This part sets the tension of a rubber track. It turns in the fixed end plate of a guide, and drives a nut that can't rotate.

Datum: the end plate's inner face; the nut lies behind it, the mechanic in front.
- End plate: 6.35 mm thick, bore 16.3 mm.
- Nut: M16, thread 24 mm long, its front face anywhere from 29 to 99 mm behind the plate.
- In front of the plate: a disc spring 1.5 mm thick when pressed, which takes 1.9 kN, then an M16 lock nut 19.6 mm high that turns with the part and brakes it.
- The belt pushes the part forward against the plate with 1.2 kN as set, and 4.7 kN at worst.
- It is turned with a 10 mm spanner, inside the belt.
- A wheel axle swings past 52 mm in front of the datum.

Wet mud; it must still turn after months. Two per vehicle, 600 a year.

All the thrust goes forward into the plate, so the part is a screw with a collar that bears on the plate's inner face. The collar is 28 mm across and 8 mm thick. The disc spring draws it against the plate with 1.9 kN on top of the belt's 4.7 kN. At these 6.6 kN its ring of 407 mm² presses with 16 MPa, low enough to turn under load.

Behind it the M16 thread runs to 125 mm, which keeps the nut's 24 mm fully engaged at its far position of 99 mm. In front, a second M16 thread takes disc spring and lock nut, which end 27.5 mm from the datum. Then comes a hexagon 10 mm across flats and 12 mm long. The tip is at 44 mm, 8 mm short of the passing axle.

It is turned from C45 and threaded from both ends, with a relief 13 mm in diameter behind the collar so that the thread can run out. Under the thrust that is the weakest section, at 35 MPa. The hexagon is milled, and zinc plating keeps the threads free.

The part in CadQuery (millimetres):

```python
"""Tension screw. Its collar bears on the guide's cap at z = 0, braked by a disc spring. A 10 mm spanner turns it, and is short enough to swing inside the belt."""

from math import cos, pi
import cadquery as cq

RELIEF = (13, 4)  # DIN 76 groove behind an M16 thread
TENSION_SCREW = (-125, 44)
TENSION_COLLAR = (28, 8)
TENSION_HEX = (10, 12)


def half_section(points):
    """The section of a round piece, from corners (diameter, z)."""
    return cq.Workplane("XZ").polyline([(d / 2, z) for d, z in points]).close()


(tip, end), (collar, thick), (flats, long), (neck, wide) = TENSION_SCREW, TENSION_COLLAR, TENSION_HEX, RELIEF
screw = half_section([(0, tip), (neck, tip), (16, tip + 1.5), (16, -thick - wide), (neck, -thick - wide), (neck, -thick), (collar, -thick), (collar, 0), (16, 0),
                      (16, end - long - 3), (neck, end - long - 1.5), (neck, end - long), (0, end - long)]).revolve(360, (0, 0), (0, 1))
hexagon = cq.Workplane("XY").workplane(offset=end - long).polygon(6, flats / cos(pi / 6)).extrude(long)

result = screw.union(hexagon)
```
